The forearm of a service robot needs a lid on the side that faces the body. It carries no load beyond handling and wiping with disinfectant.

Datum: the elbow axis, and the inboard face of the aluminium spine inside the arm; heights count positive outboard. The lid closes against the outboard shell, whose rim is 60 to 72 mm wide and runs from 29 mm behind the elbow to 300 mm ahead. The rim lies at +9 mm at the elbow end, +3 at 110 mm, and −16 from 210 mm on. The outboard shell has screw bosses at 40 and 176 mm along, 19 mm to each side. They end at +3 and −8 mm. The spine is 8 mm thick and 40 mm wide at the first pair, with a 12.4 mm hole about each boss, open at the spine's edge. Screw heads on the spine stand 2.2 mm inboard at the elbow.

The arm swings past the screen, so nothing may reach below −33 mm. Screw heads must be sunk. The product uses two, or 1,000 a year.

Since it carries nothing, this can be a plain shell of 2.5 mm ABS. Moulding gives it the same colour and polish as the half it closes, and 1,000 a year justifies a tool.

The shape follows the given rim and bulges inboard to −30 mm at most, which clears the screen's fittings. Over the elbow screws its inside just clears their heads. Both ends are domed, so the arm has no edge to catch on as it swings.

The bosses end deep inside the arm, so the screws need a way in. Four hollow posts rise from the skin to meet them. Each has a 6.4 mm well for the head and driver, and a 2.5 mm floor with a 3.2 mm hole. Short 9.5 mm tapping screws then reach the bosses, and their heads are out of sight. The wells are drafted, so the tool opens without slides.

CAD program (CadQuery, mm):

```python
"""Forearm inner. X runs from the elbow axis toward the tip. Z points outboard from the robot's middle: the spine's inboard face, the brief's zero, is at Z = 198."""

import math
import cadquery as cq

ARM_WALL = 2.5
FOREARM = [(-29, 30, 190, 207, 218), (50, 34, 184, 204, 219), (110, 34, 180, 201, 217), (165, 34, 177, 195, 213), (210, 36, 172, 182, 208), (300, 36, 168, 182, 201)]
FOREARM_ENDS = dict(start=36, end=45)
FOREARM_POWERS = (2.6, 2.2)
FORE_WELLS = [(s, side * 19, level) for s, level in ((40, 201), (176, 190)) for side in (-1, 1)]
WELL_D, WELL_FLOOR = 6.4, 2.5  # for ST2.9 screws


def outline(x, y0, y1, z0, z1, mid, slope, lower):
    """The outline across X at x: y0 to y1 wide at height mid, z0 to z1 high, or only what lies below mid. Both halves lean in from mid by slope, the draft."""
    y, half, edges = (y0 + y1) / 2, (y1 - y0) / 2, []
    halves = list(zip((z1 - mid, z0 - mid), FOREARM_POWERS))
    for high, power in halves[1:] if lower else halves:
        lean = min(slope * abs(high), 0.6 * half)
        turns = [k * math.pi / 400 for k in range(401)]
        rise = [abs(math.sin(t)) ** (2 / power) if 0 < k < 400 else 0 for k, t in enumerate(turns)]
        fine = [cq.Vector(x, y + (half - lean * r) * math.copysign(abs(math.cos(t)) ** (2 / power), math.cos(t)), mid + high * r) for t, r in zip(turns, rise)]
        run = [0]
        for a, b in zip(fine, fine[1:]):
            run.append(run[-1] + (b - a).Length)
        points = [fine[0]]
        for k in range(1, 12):
            s = run[-1] * k / 12
            i = sum(d <= s for d in run) - 1
            points.append(fine[i] + (fine[i + 1] - fine[i]) * ((s - run[i]) / (run[i + 1] - run[i])))
        points.append(fine[-1])
        ways = [cq.Vector(0, -lean, way * high).normalized() * (run[-1] / 12) for way in (1, -1)]
        edges.append(cq.Edge.makeSpline(points, tangents=ways, parameters=list(range(13)), scale=False))
    if lower:
        edges.append(cq.Edge.makeLine(cq.Vector(x, y0, mid), cq.Vector(x, y1, mid)))
    return cq.Wire.assembleEdges(edges)


def rounded(s, depth):
    """Rows that close the end s over depth with a dome."""
    x, y0, y1, z0, z1, mid = s
    y, out = (y0 + y1) / 2, []
    for f in (0.12 if abs(depth) < 60 else 0.03, 0.2, 0.3, 0.4, 0.5, 0.6, 0.7, 0.8, 0.87, 0.93, 0.97, 0.99, 1):
        out.append((x + depth * (1 - math.sqrt(1 - f * f)), y + (y0 - y) * f, y + (y1 - y) * f, mid + (z0 - mid) * f, mid + (z1 - mid) * f, mid))
    return out


def even(rows):
    """Rows at even steps, on curves that pass through the given ones and never overshoot them: a loft through uneven sections bulges."""
    steps = [math.hypot(b[0] - a[0], max(abs(v - u) for u, v in zip(a[1:5], b[1:5]))) for a, b in zip(rows, rows[1:])]
    rates = [[(v - u) / h for u, v in zip(a, b)] for a, b, h in zip(rows, rows[1:], steps)]
    slopes = [rates[0], *([2 * p * q / (p + q) if p * q > 0 else 0 for p, q in zip(a, b)] for a, b in zip(rates, rates[1:])), rates[-1]]
    out, count = [], min(max(round(sum(steps) / 9), 20), 46)
    for i in range(count):
        s, k = i * sum(steps) / (count - 1), 0
        while k < len(steps) - 1 and s > steps[k]:
            s, k = s - steps[k], k + 1
        t, h = s / steps[k], steps[k]
        out.append([(1 + 2 * t) * (1 - t) ** 2 * a + t * (1 - t) ** 2 * h * p + t * t * (3 - 2 * t) * b + t * t * (t - 1) * h * q for a, b, p, q in zip(rows[k], rows[k + 1], slopes[k], slopes[k + 1])])
    return out


def laid(rows, wall, start, end):
    if wall:
        slope = lambda k, i: (rows[min(k + 1, len(rows) - 1)][i] - rows[max(k - 1, 0)][i]) / (rows[min(k + 1, len(rows) - 1)][0] - rows[max(k - 1, 0)][0])
        rows = [(r[0], *(r[i] + wall * math.hypot(1, slope(k, i)) * (1 if i % 2 else -1) for i in range(1, 5)), r[5]) for k, r in enumerate(rows)]
    for way, depth in ((1, start), (-1, end)):
        first, *rest = rows[::way]
        first = (first[0] + way * wall, *first[1:])
        rows = (rounded(first, way * max(depth - wall, 1)) + rest)[::way]
    return even(rows)


def body(rows, wall=0.0, start=36, end=45, lower=False, draft=1.5):
    """A smooth solid along X through rows (x, y0, y1, z0, z1, mid), closed by domes of depth start and end.
    With wall: the room inside. lower gives only what lies below mid; a room then reaches 1 past it, so that a half shell is the one less the other."""
    rows = [(*r[:5], r[5] + (1 if lower and wall else 0)) for r in laid(rows, wall, start, end)]
    near = [(rows[max(k - 1, 0)], rows[min(k + 1, len(rows) - 1)]) for k in range(len(rows))]
    steep = [min(math.hypot(1, max(abs(b[1] - a[1]), abs(b[2] - a[2])) / (b[0] - a[0])), 4) for a, b in near]
    return cq.Solid.makeLoft([outline(*r, tan(draft) * s, lower) for r, s in zip(rows, steep)])


def tan(degrees):
    return math.tan(math.radians(degrees))


def arm_rows(rows):
    return [(s, -half, half, inner, outer, seam) for s, half, inner, seam, outer in rows]


def peg(x, y, z, d, length, draft):
    """A drafted round that grows from its seat toward -Z."""
    return cq.Solid.makeCone(d / 2, d / 2 + length * tan(draft), length, cq.Vector(x, y, z), cq.Vector(0, 0, -1))


rows = arm_rows(FOREARM)
clip = body(rows, ARM_WALL / 2, **FOREARM_ENDS)

result = cq.Workplane(obj=body(rows, lower=True, **FOREARM_ENDS)).cut(body(rows, ARM_WALL, lower=True, **FOREARM_ENDS))

# the wells for the screws' heads, sunk in from outside
for x, y, level in FORE_WELLS:
    post = cq.Workplane(obj=peg(x, y, level, WELL_D + 3.4, 90, 0.75)).intersect(clip)
    result = (
        result.union(post)
        .cut(peg(x, y, level - WELL_FLOOR, WELL_D, 90, 0.75))
        .cut(peg(x, y, level, 3.2, WELL_FLOOR + 1, 0.5))
    )
```
